In the middle of the robot's turning top plate is a 204 mm hole, through which a camera reads a label under the rack. Close the hole, except for the camera's view.

The plate has a recess round the hole, 241 mm across, with its floor 8 mm under the plate's top. M5 threads lie in that floor on a 220 mm circle: six from 11° in steps of 60°, and two more at 101° and 281°. A light tube that holds the camera's glass hangs from your piece at the centre. It has a neck 106 mm across and 3 mm high, over a 116 mm shoulder, and is bonded in.

Nothing may stand above the plate's top, screw heads included, and those are up to 5 mm high. Packs may leak or drop onto it. 300 a year.

Screw heads of 5 mm in a recess 8 mm deep leave 3 mm for the piece itself, and the tube's neck is 3 mm high as well. So it is a flat ring of 3 mm aluminium sheet. The laser cuts it complete, with no further machining.

Outside it is 240 mm, which drops into the recess with 0.5 mm all round. The centre hole is 106.3 mm: the neck fits closely enough to be centred, with 0.15 mm left round it for adhesive. Eight 5.5 mm holes match the threads.

The ring spans 49 mm from the plate's bore to the tube, which is short for a 3 mm sheet under so light a tube. A dropped pack is the harder load. Without the tube's help, a ring of 5052-H32 starts to bend for good at about 1200 N spread round its hole, where it has given some 4 mm. That takes 2.5 J, or 1 kg falling 25 cm. A heavier fall can leave the ring bent and the glass askew, and a bent ring must be replaced. Tumbling takes the sharp edges off, and powder coat covers the face that people see.

Without a seal, what a pack spills would run through the 0.5 mm gap and the screw holes, creep under the rim and drip into the robot. So the ring is screwed down dry, and then the gap round its rim is filled with neutral-curing silicone and an unbroken bead of it is run round the foot of every screw head. None may go under the ring or the heads: 3 mm of sheet and 5 mm of head already fill the 8 mm recess, and a film of it there would lift the heads above the plate's top. What the seal holds back can run down the tube onto the camera's glass, and must be wiped off. To replace a ring, the silicone is cut away and run anew.

CAD program (build123d, mm):

```python
"""Centre ring. Its underside, which lies on the recess's floor, is z = 0.

It is screwed down dry; silicone then seals its rim and the screw heads from above."""

import math
from build123d import *

def polar(r, angle):
    return r * math.cos(math.radians(angle)), r * math.sin(math.radians(angle))


def circle_of(d, count, first=0):
    return [polar(d / 2, first + 360 * k / count) for k in range(count)]


CLEARANCE = {3: 3.4, 4: 4.5, 5: 5.5, 6: 6.6, 8: 9}
CENTRE_D = 240
CENTRE_T = 3
OPENING_D = 106
CENTRE_SCREWS, CENTRE_STUDS = circle_of(220, 6, 11), circle_of(220, 2, 101)
LOW = (Align.CENTER, Align.CENTER, Align.MIN)


def holes(points, d, plane=Plane.XY, reach=60):
    """Through holes square to a plane."""
    with Locations(plane), Locations(*points):
        Cylinder(d / 2, 2 * reach, mode=Mode.SUBTRACT)


with BuildPart() as ring:
    Cylinder(CENTRE_D / 2, CENTRE_T, align=LOW)
    holes([(0, 0)], OPENING_D + 0.3)
    holes(CENTRE_SCREWS + CENTRE_STUDS, CLEARANCE[5])

result = ring.part
```
